Hang a lift's gearmotor under its frame and keep its pinion in mesh. Measure from the front cross shaft's axis, and along it from the reducer's face.

The pinion's axis is 76.1 mm ahead and 8 below. The reducer has a 50 mm pilot and four M6 on a 76 mm circle. The driven gear, 56 mm in radius, runs from 24 to 48. The pinion's outer end has a 35 × 55 × 20 needle bearing from 51 to 71. The pinion is 52.8 mm over its teeth and goes in from that end.

The frame's seat is 56 above, with M8 clearance holes 64 and 104 ahead, at 10 and 60 along; 6 mm dowels lie midway between each pair. Chassis ribs reach up to 56 below. A hanger of the cross shaft stands from 50 to 70 along: its foot reaches 48.5 ahead, and the bolt heads under the foot come down to 32 above.

Peak torque is 450 N m on the shaft. The teeth then push with 8.9 kN; the reducer's shaft may take 5. Two 12 mm pins on the gear, at 38 mm radius and reaching to 8, must be stopped 36° above and below straight ahead. 50,000 a year.

The reducer cannot take 8.9 kN alone, so the pinion needs support on both sides of the mesh. I make one lantern-shaped casting with the reducer on one end and the needle bearing in the other. Pilot and bearing seat are bored in line, which keeps the pinion straight.

A356, gravity die cast, suits a thick piece 71 mm long with a core through it. A window 28 mm wide lets the 24 mm gear in with 2 mm on each side. The reducer's screws go in from the bearing's end, through 11 mm ways that leave 16 mm of metal under their heads.

The flat top carries four M8 threads, 18 mm deep, and two dowel holes, so the mesh distance returns after service. A nose beside the window has two rounded seats for the stop pins. At full torque a pin lands with 450/0.038 = 11.8 kN. The casting's draft brings its bottom to 51.9 mm below the axis at the reducer's end, so on a level floor it stays 4.1 mm above the tops of the chassis ribs.

The part in CadQuery (millimetres):

```python
"""Motor hanger. A lantern that carries the lift pinion on both sides of the mesh.

The origin is on the front cross shaft's axis, level with the reducer's face: x backward, y up, z along the shaft toward the needle bearing.
"""

import math
import cadquery as cq

DRAFT = 1.5  # degrees
SADDLE_Y = 150
SHAFT_LEAD = 16
SHAFT_Z = 84
SHAFT_Y = SADDLE_Y + SHAFT_LEAD
LIFT_MODULE = 3
LIFT_TEETH = (36, 15)
LIFT_MOTOR_DROP = 6
STOP_PIN_D = 12
STOP_PIN_R = 38
STOP_SEAT_ANGLE = 36
LIFT_FACE_X, MOTOR_HANGER_T, MOTOR_BOLTS_X, MOTOR_BOLTS_Y = 6, 71, (-54, -4), (230, 270)  # the bolts straddle the mesh
REDUCER_PILOT = 50
LIFT_BOLT_R = 38
LIFT_SCREW_GRIP = 16
FRAME_Z = (140, 151)
LIFT_CENTRES = LIFT_MODULE * sum(LIFT_TEETH) / 2
LIFT_MOTOR_Y = SHAFT_Y + LIFT_CENTRES * math.cos(math.radians(LIFT_MOTOR_DROP))
LIFT_MOTOR_Z = SHAFT_Z - LIFT_CENTRES * math.sin(math.radians(LIFT_MOTOR_DROP))


def tan(degrees):
    return math.tan(math.radians(degrees))


def polar(r, degrees, centre=(0, 0)):
    return centre[0] + r * math.cos(math.radians(degrees)), centre[1] + r * math.sin(math.radians(degrees))


def corners(x0, x1, y0, y1):
    return [(x0, y0), (x1, y0), (x1, y1), (x0, y1)]


def pad(x0, x1, y0, y1, radius, root, tip):
    """A drafted extrusion along z: the outline holds at its tip and widens toward its root."""
    sections = []
    for z in (root, tip):
        grow = (tip - z) * tan(DRAFT)
        sections.append(
            cq.Sketch()
            .rect(x1 - x0 + 2 * grow, y1 - y0 + 2 * grow)
            .vertices()
            .fillet(radius + grow)
            .moved(cq.Location(((x0 + x1) / 2, (y0 + y1) / 2, z)))
        )
    return cq.Workplane().placeSketch(*sections).loft(ruled=True)


def ring(profile, at, way):
    """A round piece from its half section (radius, depth along way)."""
    normal = cq.Vector(1, 0, 0).cross(cq.Vector(*way))
    return (
        cq.Workplane(cq.Plane(at, (1, 0, 0), normal))
        .polyline(profile)
        .close()
        .revolve(360, (0, 0, 0), (0, 1, 0))
    )


PITCH = {8: 1.25}
CLEAR = {6: 6.6}


def tapped(m, at, depth, way=(0, 0, -1)):
    """A blind thread, with its tap drill three pitches deeper."""
    core, deep = (m - PITCH[m]) / 2, depth + 3 * PITCH[m]
    return ring([(0, 0), (m / 2, 0), (m / 2, depth), (core, depth), (core, deep), (0, deep + core * tan(20))], at, way)


def dowel_hole(at, way=(0, 0, -1)):
    """Reamed 6.5 deep for half of a dowel ISO 2338 6 x 12."""
    return ring([(0, 0), (3, 0), (3, 6.5), (2.9, 6.5), (2.9, 7.5), (0, 7.5 + 2.9 * tan(20))], at, way)


LEAD_IN = 0.5
HANGER_TOP = FRAME_Z[0] - SHAFT_Z


def hanger_section(z):
    """The casting's outline at height z; its top is machined flat."""
    grow = (MOTOR_HANGER_T - z) * tan(DRAFT)
    return (
        cq.Workplane(origin=(0, 0, z))
        .moveTo(-118 - grow, HANGER_TOP)
        .lineTo(-118 - grow, -24)
        .tangentArcPoint((-92, -50 - grow), relative=False)
        .lineTo(-60, -50 - grow)
        .tangentArcPoint((-34 + grow, -24), relative=False)
        .lineTo(-34 + grow, 26)
        .tangentArcPoint((-37, 29 + grow), relative=False)
        .lineTo(-48, 29 + grow)
        .tangentArcPoint((-51 + grow, 32), relative=False)
        .lineTo(-51 + grow, HANGER_TOP)
        .close()
        .val()
    )


REDUCER_AT = (SHAFT_Y - LIFT_MOTOR_Y, LIFT_MOTOR_Z - SHAFT_Z)
HANGER_CORE = (-93, -75, 27, 42)
GEAR_WINDOW, SCREW_WAY_D = (-60, 22, 50), 11  # the window's floor and its two cheeks
PINION_BORES = [(REDUCER_PILOT, 0), (53.6, LIFT_SCREW_GRIP), (54.96, MOTOR_HANGER_T - 20)]  # diameter and floor, bored in line: pilot, the pinion's way, needle bearing NA 4907
STOP_NOSE = (-40, -21, -19, 19)


def stop_seat():
    """A stop pin's place when it lands, and the flared way by which it comes."""
    at = polar(STOP_PIN_R, 180 - STOP_SEAT_ANGLE)
    return (
        cq.Workplane()
        .polyline([at, *(polar(12, way, at) for way in (70 - STOP_SEAT_ANGLE, 92))])
        .close()
        .offset2D(STOP_PIN_D / 2, "intersection")
        .extrude(GEAR_WINDOW[1] + 1)
        .edges("|Z")
        .fillet(STOP_PIN_D / 2 + 0.01)
    )


def on_motor_hanger(x, y):
    return SHAFT_Y - y, HANGER_TOP, LIFT_FACE_X - x


MOTOR_BOLTS, MOTOR_DOWELS = corners(*MOTOR_BOLTS_X, *MOTOR_BOLTS_Y), [(x, sum(MOTOR_BOLTS_Y) / 2) for x in MOTOR_BOLTS_X]

(pilot, _), (way, step), (seat, floor) = [(d / 2, z) for d, z in PINION_BORES]
top = MOTOR_HANGER_T

part = (
    cq.Workplane(obj=cq.Solid.makeLoft([hanger_section(0), hanger_section(top)], True))
    .union(pad(*STOP_NOSE, 2, 0, GEAR_WINDOW[1] - 1))
    .cut(pad(*HANGER_CORE, 5, -3, top))
)

pinion_bore = ring(
    [(0, 0), (pilot + LEAD_IN, 0), (pilot, LEAD_IN), (pilot, step), (way, step), (way, floor), (seat, floor), (seat, top - LEAD_IN), (seat + LEAD_IN, top), (0, top)],
    (*REDUCER_AT, 0),
    (0, 0, 1),
)
part = (
    part.cut(pinion_bore)
    .copyWorkplane(cq.Workplane(origin=(*REDUCER_AT, top)))
    .polarArray(LIFT_BOLT_R, 45, 360, 4)
    .cboreHole(CLEAR[6], SCREW_WAY_D, top - LIFT_SCREW_GRIP)
)

gear_window = (
    cq.Workplane()
    .box(-GEAR_WINDOW[0], 120, GEAR_WINDOW[2] - GEAR_WINDOW[1], centered=(False, True, False))
    .translate((GEAR_WINDOW[0], 0, GEAR_WINDOW[1]))
)
upper_seat = stop_seat()
part = part.cut(gear_window).cut(upper_seat).cut(upper_seat.mirror("XZ"))

for at in MOTOR_BOLTS:
    part = part.cut(tapped(8, on_motor_hanger(*at), 18, (0, -1, 0)))
for at in MOTOR_DOWELS:
    part = part.cut(dowel_hole(on_motor_hanger(*at), (0, -1, 0)))

result = part
```
